One corner leg of a patio fire table. Its axis leans inward 5.4° in both side views, and all heights here run along that axis from the floor. The top meets the underside of a horizontal plate 601 mm above the floor, measured upright. A push-in foot has its shoulder at 4 mm and fills the leg up to 18 mm. On the face toward one neighbouring leg, M6 screws hold a side panel at 130 and 500 mm; on the face toward the other, they hold a cylinder stand at 82 mm and a panel at 150 and 480 mm. The leg carries up to 650 N straight down, perhaps on a slippery floor, and the owner must be able to tie it to the ground near its foot. It lives outdoors; 20,000 are needed a year.

The lean turns the load into bending. If the floor gives no grip, 650 N acts about 75 mm off the leg's top: 49 N·m. A 20 mm square tube with 1.2 mm walls then sees about 135 MPa, both at the top and at the upper screw hole, against 235 MPa yield for S235.

The tube is sawn to length with a compound mitre, so its leaning top lies flat on the plate, then drilled in a jig and powder coated with the plate welded on. A 1.2 mm wall holds no useful M6 thread, so the screw holes are 9.1 mm, for rivet nuts. Nuts on adjacent faces would collide inside the tube at one height; the 20 mm stagger between the two panels' screws keeps them apart.

Three 5 mm holes, at 30 and 40 mm on one face and 40 mm on the other, take ground anchors. They lie above the foot's plug.

The model, in CadQuery:

```python
"""Front leg."""

from math import atan, cos, degrees, radians, sqrt, tan
import cadquery as cq

TOP_T = 1
WALL = 1.2
NUT_D = 9.1
HEIGHT = 625
TUBE, TUBE_R = 20, 2
LEAN = 5.4
SPLAY = degrees(atan(sqrt(2) * tan(radians(LEAN))))  # a leg's lean along the diagonal
ANCHOR_D, ANCHORS = 5, ((30, 40), (40,))  # ground anchor holes in a leg's +X and +Y face
SOLE = 4
PLATE_T = 3
FRAME_Z = HEIGHT - TOP_T - TUBE
LEG_TOP = (FRAME_Z - PLATE_T) / cos(radians(SPLAY))
LEFT_NUTS, RIGHT_NUTS, STAND_NUT = (130, 500), (150, 480), 82
NUTS = (LEFT_NUTS, (STAND_NUT, *RIGHT_NUTS))  # the rivet nuts in the +X and +Y face


def leg_holes(d, on_x, on_y):
    """Holes through one thin wall, in the +X and +Y face."""
    x_holes = (
        cq.Workplane("YZ", origin=(TUBE / 2, 0, 0))
        .pushPoints([(0, z) for z in on_x])
        .circle(d / 2)
        .extrude(3, both=True)
    )
    y_holes = (
        cq.Workplane("XZ", origin=(0, TUBE / 2, 0))
        .pushPoints([(0, z) for z in on_y])
        .circle(d / 2)
        .extrude(3, both=True)
    )
    return x_holes.union(y_holes)


def rounded_bar(w, r):
    return cq.Workplane("XY", origin=(0, 0, SOLE)).rect(w, w).extrude(HEIGHT).edges("|Z").fillet(r)


tube = rounded_bar(TUBE, TUBE_R).cut(rounded_bar(TUBE - 2 * WALL, TUBE_R - WALL))

# slanted top end
lean = tan(radians(LEAN))
above = (
    cq.Workplane(cq.Plane(origin=(0, 0, LEG_TOP), normal=(-lean, -lean, 1)))
    .rect(5 * TUBE, 5 * TUBE)
    .extrude(3 * TUBE)
)

result = tube.cut(above).cut(leg_holes(NUT_D, *NUTS)).cut(leg_holes(ANCHOR_D, *ANCHORS))
```
